This shaft carries the rotor of a 400 W brushless motor in an impact wrench and drives a planetary stage directly.

Positions run forwards from the rear face of the rear bearing:
- 0 to 5: bearing 624, bore 4 mm
- 5 to 13.5: a plastic cooling fan, whose bore may be shaped to suit
- 13.5 to 44: rotor sleeve, bore 4.88 mm
- 44 to 48: bearing 695, bore 5 mm
- 58 to 64: three planets of 26 teeth, module 0.6, 20°, shift -0.4, on a 10.8 mm radius; the ring round them has 62 teeth
- 49.5 to 65.5: the planet carrier's blind bore, 8.5 mm across, turning at another speed

It runs at up to 21,600 rpm in both directions and carries 0.30 N m at most. The fan must not slip. The shaft is needed 100,000 times a year.

A ring of 62 teeth and planets of 26 leave 62 - 2 × 26 = 10 teeth for the sun. With so few, a plain 20° tooth is undercut, so the teeth are shifted by +0.4, which all but removes it. Their tips are 7.68 mm across. That passes the carrier's bore with 0.4 mm to spare all round but not a 5 mm bearing, so the pinion is cut on the shaft and everything else goes on from the rear.

Each seat is therefore smaller than the one ahead: 5.005, 4.9, 4.8 and 4.005 mm. Every piece slides freely until it reaches its own press fit. The front bearing stops against the ends of the teeth.

A flat 2.1 mm from the axis drives the fan. The rear seat's radius is only 2.0 mm, so the flat leaves it whole.

The steel is 16MnCr5, cold headed to steps, hobbed, case-hardened and ground. Torsion is low: 16 × 300 / (π × 4.9³) = 13 MPa. The teeth's wear calls for the hard case.

The model, in CadQuery:

```python
"""Motor shaft. Each seat is a step smaller than the one ahead of it, and the front bearing stops at the pinion.

The axis is z, forwards is +z, and the rear face of the rear bearing, the brief's 0, lies at z = -57.5.
"""

import math
import cadquery as cq

MODULE = 0.6
SUN = 10
SHIFT = 0.4
BACKLASH = 0.05
SHAFT_FLAT, SHAFT_END, PINION = 2.1, -57.5, (-9.5, 7.5)
REAR_D = 4.005
FAN_D = 4.8
ROTOR_D = 4.9
FRONT_D = 5.005
FAN = (-52.5, -44)
MOTOR_BEARING = -13.5
SHAFT_STEPS = [(REAR_D, SHAFT_END, FAN[0]), (FAN_D, *FAN), (ROTOR_D, FAN[1], MOTOR_BEARING), (FRONT_D, MOTOR_BEARING, PINION[0])]


def polar(r, degrees):
    return r * math.cos(math.radians(degrees)), r * math.sin(math.radians(degrees))


def gear(plane, teeth, shift, thin=BACKLASH, root=1.25, tip=1.0):
    """Involute teeth, 20 degrees, with a tooth on +x."""
    pitch, angle = MODULE * teeth / 2, math.radians(20)
    base, low, high = pitch * math.cos(angle), pitch + MODULE * (shift - root), pitch + MODULE * (shift + tip)

    def involute(r):
        return math.sqrt(max(r * r / base ** 2 - 1, 0)) - math.acos(min(base / r, 1))

    def wide(r):
        half = (MODULE * (math.pi / 2 + 2 * shift * math.tan(angle)) - thin) / 2 / pitch
        return math.degrees(half + involute(pitch) - involute(r))

    step, middle = 360 / teeth, (base + high) / 2
    profile = plane.moveTo(*polar(low, -wide(low)))
    for k in range(teeth):
        a = k * step
        if k:
            profile = profile.lineTo(*polar(low, a - wide(low)))
        profile = (
            profile.lineTo(*polar(base, a - wide(base)))
            .threePointArc(polar(middle, a - wide(middle)), polar(high, a - wide(high)))
            .lineTo(*polar(high, a + wide(high)))
            .threePointArc(polar(middle, a + wide(middle)), polar(base, a + wide(base)))
            .lineTo(*polar(low, a + wide(low)))
        )
    return profile.close()


steps = [(d / 2, z) for d, *ends in SHAFT_STEPS for z in ends]
shaft = (
    cq.Workplane("XZ")
    .polyline([(0, SHAFT_END), (REAR_D / 2 - 0.3, SHAFT_END), (REAR_D / 2, SHAFT_END + 0.5), *steps[1:], (0, PINION[0])])
    .close()
    .revolve(360, (0, 0), (0, 1))
)
pinion = gear(cq.Workplane("XY", origin=(0, 0, PINION[0])), SUN, SHIFT).extrude(PINION[1] - PINION[0])

# drives the fan
flat = (
    cq.Workplane("XY")
    .box(4 - SHAFT_FLAT, 6, FAN[1] + 0.5 - SHAFT_END, centered=(False, True, False))
    .translate((SHAFT_FLAT, 0, SHAFT_END))
)

result = shaft.union(pinion).cut(flat)
```
